The clear acrylic cover over a valve's position switches is held by four M2.5 screws, and each needs a support that takes the screw's clamping force, so that the cover's rim never presses on the aluminium housing behind it. Measured from the housing's front face, the cover's inside would be 17.2 mm away if its rim touched, and a gap of a few tenths of a millimetre under the rim is accepted; each screw's axis is 2.75 mm from the two nearest inner walls. The supports stay visible in a room at 5 to 60 °C, carry no other load, and 1,200 are needed a year.

Four supports carry the cover, and its rim must not press on the housing. Each is a plain tube 17.5 mm long, 0.3 mm more than the cover's inside depth, so the rim hangs 0.3 mm clear and the screws squeeze the acrylic only against the tube ends. Tightening them cannot bend the cover's walls.

The outside is 5 mm. With the screw's axis 2.75 mm from the walls, that leaves 0.25 mm beside the tube. The 2.9 mm bore passes an M2.5 screw freely, and the end keeps π/4 × (5² − 2.9²) = 13 mm² to bear on the acrylic.

At 1,200 a year the tubes are turned from 303 bar, drilled and cut off, then tumbled to take off the burrs. This grade cuts easily and stays bright behind a clear cover without plating. Both ends are alike, so the fitter can drop a tube in either way round.

CAD program (CadQuery, mm):

```python
"""Post. Spacer round a cover screw."""

import cadquery as cq

END_PLAY = 0.3  # between faces that must not clamp
CLEAR = {2.5: 2.9, 3: 3.4, 4: 4.5, 5: 5.2, 6: 6.6}
COVER_DEEP = 19.2
COVER_WALL = 2
POST_D = 5
POST_L = COVER_DEEP - COVER_WALL + END_PLAY
bore = CLEAR[2.5]
outside = POST_D
width = POST_L

result = cq.Workplane("XY").circle(outside / 2).circle(bore / 2).extrude(width)
```
